- Frame and cylinder of a small air gripper; 1,000 a year. Datum: clamp axis at the shoulder; x across, y toward the clamp.
- Held by a 10 mm h9 clamp, 14 mm long, with an M5 air fitting at its end, or by M3 screws at (±6.5, −3.1) and (0, −17).
- Two opposed 7.94 mm pistons lie along x at y = −10, with up to 8 bar between them. Inner faces rest at x = ±0.5 and move 3.8 mm outward; seals sit 1.0 to 2.5 mm behind those faces.
- Two 3.9 mm thick jaws swing on 1.97 mm pins at (±6.5, −22.5), reaching 3.4 mm inward. Open, their tails stop at x = ±7, near y = −14.
- Pins enter from below; their knurled heads are 2.55 mm across, 1.7 mm long, sunk 0.3 mm.
- A slender 2.8 mm spring joins the jaws at y = −26.6.
- Knocks: 430 N per pin, 330 N per stop.
- Thickness available: 11 mm.

Everything meets in one block, so I cut it from square 6061-T6 bar: shank and port turned, the rest milled, then anodised. This alloy tolerates the lasting stress round pressed pin heads.

The block is 10 mm thick, which leaves 1 mm of wall over the 8 mm cylinders. They are bored from each side to a 1 mm ledge with a 6.6 mm hole. It stops the pistons and lets air from the 2.2 mm passage reach both.

The jaw slots are 4 mm wide. Their floor rises to a shelf at x = ±7, which stops the tails and keeps the bore whole under the seals' lips. An offset cone leads each seal past the slot's edges.

Between the slots stands a 5.6 mm web, with a 3.5 mm guide hole that keeps the spring from buckling. The pin holes are reamed 2 mm and counterbored 2.5 × 2 mm below, so each head stops 1 mm short of the slot.

CAD program (CadQuery, mm):

```python
"""Body."""

from math import cos, radians, sin, sqrt, tan
import cadquery as cq

BODY_L, BODY_W, BODY_T = 32.2, 18, 10  # the broad faces lie flush with the shank
BODY_CHAMFER = 0.4
CORNER_CLIP, CORNER_R = 1.5, 1
TAPER_Y, TAPER_ANGLE, TAPER_R, NOSE_R = -22, 15, 5, 1.5
STEP_Y, STEP_DEPTH, STEP_R = -24.5, 1.3, 2.5  # a 45 degree ramp leads down to the nose, and blends into it
NOSE_RUNOUT_L = 1.5  # the nose's chamfer runs out toward the blend
RUNOUT_W, RUNOUT_H = 6.4, 0.5  # the rear chamfer lifts in an arc over the shank
SHANK_D, SHANK_L, SHANK_CHAMFER = 9.98, 14.5, 0.4  # 10 h9, for the 10 mm clamps of end-of-arm tooling
MOUNT_D, MOUNT_PITCH, MOUNT_Y, CENTRE_HOLE_Y = 3.2, 13, -3.1, -17  # ISO 273 fine clearance for M3
HOLE_CHAMFER = 0.15
PORT_D, PORT_PITCH, PORT_DEPTH = 5, 0.8, 6  # M5 air port to ISO 16030
PORT_DRILL_DEPTH, DRILL_POINT = 8, 140
PASSAGE_D = 2.2
BORE_D, BORE_Y, MOUTH_CHAMFER = 8, -10, 0.25  # a cylinder is bored from each side; the anodising closes it, like the pin seats, by 0.015
LEDGE_W, LEDGE_D = 1, 6.6  # left between the cylinders: it stops each piston with its seal short of the air inlet
SLOT_W = 4
WEB_W, WEB_Y = 5.6, -31.1
SHELF_X, SHELF_Y, SLOT_END_R = 7, -14.6, 10  # the slot's floor rises to a shelf, which keeps the bore whole under the seals
LEAD_D, LEAD_ANGLE, LEAD_OFFSET, LEAD_L = 6, 60, 1.4, 0.35  # a cone off the bore's axis leads the seal in past the slot's edges
SPRING_WAY_D, WAY_MOUTH_D, WAY_MOUTH_ANGLE = 3.5, 3.9, 60  # a reamed guide with coned mouths keeps the spring from buckling
PIVOT_X, PIVOT_Y = 6.5, -22.5
PIN_SEAT_D = 2
HEAD_SEAT_D, HEAD_SEAT_DEPTH = 2.5, 2  # the head stops on the floor of this counterbore
SWING = 15  # of each jaw, from open until the pads meet
POCKET_X = 1.6
POCKET_Y = -4


def turned(x, y, angle):
    """The point x, y turned anticlockwise about the origin."""
    a = radians(angle)
    return x * cos(a) - y * sin(a), x * sin(a) + y * cos(a)


def closed(x, y):
    """Where a point of the open right jaw lies once the jaw has closed."""
    return turned(x, y, -SWING)


def taper_x(y):
    """The X of the body's tapered side."""
    return BODY_W / 2 + (y - TAPER_Y) * tan(radians(TAPER_ANGLE))


NOSE_T = BODY_T - 2 * STEP_DEPTH
FOOT_Y = STEP_Y - STEP_DEPTH
BLEND_Y = FOOT_Y - STEP_R * tan(radians(45 / 2))
MOUNT_HOLES = [(-MOUNT_PITCH / 2, MOUNT_Y), (MOUNT_PITCH / 2, MOUNT_Y), (0, CENTRE_HOLE_Y)]
PIN_HOLES = [(-PIVOT_X, PIVOT_Y), (PIVOT_X, PIVOT_Y)]
CLOSED_POCKET = closed(POCKET_X, POCKET_Y)
SPRING_WAY_Y = PIVOT_Y + (POCKET_Y + CLOSED_POCKET[1]) / 2
WEB_END_Y = SHELF_Y - sqrt(SLOT_END_R**2 - (SLOT_END_R - SHELF_X + WEB_W / 2) ** 2)
LEAD_TIP_X = SHELF_X - LEAD_L - (BORE_D / 2 - LEAD_OFFSET) / tan(radians(LEAD_ANGLE / 2))


def rounded_outline(corners):
    """A sketch through corners (x, y, radius); a radius of 0 leaves the corner sharp."""
    points = [(x, y) for x, y, _ in corners]
    outline = cq.Sketch().polygon(points + points[:1])
    for x, y, radius in corners:
        if radius:
            corner = cq.selectors.NearestToPointSelector((x, y, 0))
            outline = outline.reset().vertices(corner).fillet(radius)
    return outline.reset()


def body_outline():
    right = [
        (taper_x(-BODY_L), -BODY_L, NOSE_R),
        (BODY_W / 2, TAPER_Y, TAPER_R),
        (BODY_W / 2, -CORNER_CLIP, CORNER_R),
        (BODY_W / 2 - CORNER_CLIP, 0, CORNER_R),
    ]
    return rounded_outline(right + [(-x, y, r) for x, y, r in reversed(right)])


def nose_outline():
    """The edge that the nose's chamfer follows: it leaves the body's sides toward the blend."""
    leave_y = BLEND_Y - NOSE_RUNOUT_L
    right = [(taper_x(-BODY_L), -BODY_L, NOSE_R), (taper_x(leave_y), leave_y, TAPER_R), (taper_x(BLEND_Y) + BODY_CHAMFER + 0.05, BLEND_Y, 0)]
    return rounded_outline(right + [(-x, y, r) for x, y, r in reversed(right)])


plan = body_outline()
block = cq.Workplane("XY").placeSketch(plan).extrude(BODY_T / 2)
nose = (
    cq.Workplane("XY")
    .placeSketch(nose_outline())
    .extrude(NOSE_T / 2)
    .faces(">Z")
    .edges("not >Y")
    .chamfer(BODY_CHAMFER)
    .intersect(block)
)

# Upper half of the block, with the ramp down to the nose
step = rounded_outline([(-BODY_L, NOSE_T / 2, 0), (FOOT_Y, NOSE_T / 2, STEP_R), (STEP_Y, BODY_T / 2, 0), (-BODY_L, BODY_T / 2, 0)])
body = (
    block.faces(">Z")
    .edges()
    .chamfer(BODY_CHAMFER)
    .cut(cq.Workplane("YZ").placeSketch(step).extrude(BODY_W / 2, both=True))
    .cut(cq.Workplane("XZ", origin=(0, BLEND_Y, 0)).rect(2 * BODY_W, 2 * BODY_T).extrude(BODY_L))
    .union(nose)
)

# The rear chamfer runs out over the shank
arc = (
    cq.Workplane("XY", origin=(0, 0, BODY_T / 2))
    .moveTo(-RUNOUT_W / 2, -BODY_CHAMFER)
    .threePointArc((0, RUNOUT_H - BODY_CHAMFER), (RUNOUT_W / 2, -BODY_CHAMFER))
    .close()
)
runout = cq.Workplane(
    obj=cq.Solid.extrudeLinear(arc.val(), [], cq.Vector(0, BODY_CHAMFER, -BODY_CHAMFER))
).intersect(cq.Workplane("XZ").rect(BODY_W, 2 * BODY_T).extrude(BODY_L))
body = body.union(runout).mirror("XY", union=True)

# Shank
shank = (
    cq.Workplane("XZ")
    .circle(SHANK_D / 2)
    .extrude(-SHANK_L)
    .faces(">Y")
    .edges()
    .chamfer(SHANK_CHAMFER)
)
body = body.union(shank)

# Air port and the passage to the cross bore
core_r, passage_r = (PORT_D - PORT_PITCH) / 2, PASSAGE_D / 2
floor_y = SHANK_L - PORT_DRILL_DEPTH
port = (
    cq.Workplane("XY")
    .polyline([
        (0, SHANK_L), (0, BORE_Y), (passage_r, BORE_Y),
        (passage_r, floor_y - (core_r - passage_r) / tan(radians(DRILL_POINT / 2))), (core_r, floor_y),
        (core_r, SHANK_L - PORT_DEPTH), (PORT_D / 2, SHANK_L - PORT_DEPTH),
        (PORT_D / 2, SHANK_L - HOLE_CHAMFER), (PORT_D / 2 + HOLE_CHAMFER, SHANK_L),
    ])
    .close()
    .revolve(360, (0, 0, 0), (0, 1, 0))
)
body = body.cut(port)

# Cylinders with the ledge between them, and the seals' lead-ins
for side in (1, -1):
    mouth = cq.Workplane(cq.Plane((side * BODY_W / 2, BORE_Y, 0), (0, 1, 0), (side, 0, 0)))
    body = body.copyWorkplane(mouth).cskHole(BORE_D, BORE_D + 2 * MOUTH_CHAMFER, 90, (BODY_W - LEDGE_W) / 2)
body = body.cut(cq.Workplane("YZ", origin=(0, BORE_Y, 0)).circle(LEDGE_D / 2).extrude(BODY_W / 2, both=True))
lead_y, lead_x = BORE_Y - LEAD_OFFSET, LEAD_TIP_X + LEAD_D / 2 / tan(radians(LEAD_ANGLE / 2))
lead = (
    cq.Workplane("XY")
    .polyline([(LEAD_TIP_X, lead_y), (BODY_W / 2, lead_y), (BODY_W / 2, lead_y + LEAD_D / 2), (lead_x, lead_y + LEAD_D / 2)])
    .close()
    .revolve(360, (0, lead_y, 0), (1, lead_y, 0))
)
body = body.cut(lead).cut(lead.mirror("YZ"))

# Jaw slots, which meet ahead of the web
slot = (
    cq.Workplane("XY")
    .moveTo(SHELF_X, SHELF_Y)
    .lineTo(SHELF_X, BORE_Y)
    .lineTo(BODY_W, BORE_Y)
    .lineTo(BODY_W, -BODY_L)
    .lineTo(0, -BODY_L)
    .lineTo(0, WEB_Y)
    .lineTo(WEB_W / 2, WEB_Y)
    .lineTo(WEB_W / 2, WEB_END_Y)
    .tangentArcPoint((SHELF_X, SHELF_Y), relative=False)
    .close()
    .extrude(SLOT_W / 2, both=True)
)
body = body.cut(slot).cut(slot.mirror("YZ"))
slot_chamfers = (
    cq.Workplane("XZ", origin=(0, BORE_Y, 0))
    .pushPoints([(BODY_W / 2, 0), (-BODY_W / 2, 0)])
    .polygon(4, SLOT_W + 2 * MOUTH_CHAMFER)
    .extrude(BODY_L + BORE_Y)
    .cut(cq.Workplane("XZ", origin=(0, BORE_Y, 0)).rect(2 * SHELF_X, SLOT_W).extrude(BODY_L + BORE_Y))
)
body = body.cut(slot_chamfers)

# The spring's way through the web
for side in (1, -1):
    mouth = cq.Workplane(cq.Plane((side * WEB_W / 2, SPRING_WAY_Y, 0), (0, 1, 0), (side, 0, 0)))
    body = body.copyWorkplane(mouth).cskHole(SPRING_WAY_D, WAY_MOUTH_D, WAY_MOUTH_ANGLE, WEB_W / 2)

# Mounting holes and pin seats, chamfered on both faces
top = cq.Workplane("XY", origin=(0, 0, BODY_T / 2))
underside = cq.Workplane(cq.Plane((0, 0, -BODY_T / 2), (-1, 0, 0), (0, 0, -1)))
for holes, d in ((MOUNT_HOLES, MOUNT_D), (PIN_HOLES, PIN_SEAT_D)):
    for face in (top, underside):
        body = body.copyWorkplane(face).pushPoints(holes).cskHole(d, d + 2 * HOLE_CHAMFER, 90, BODY_T / 2)

# Seats for the pins' heads, in the underside
body = (
    body.copyWorkplane(underside)
    .pushPoints(PIN_HOLES)
    .cskHole(HEAD_SEAT_D, HEAD_SEAT_D + 2 * HOLE_CHAMFER, 90, HEAD_SEAT_DEPTH)
)

result = body
```
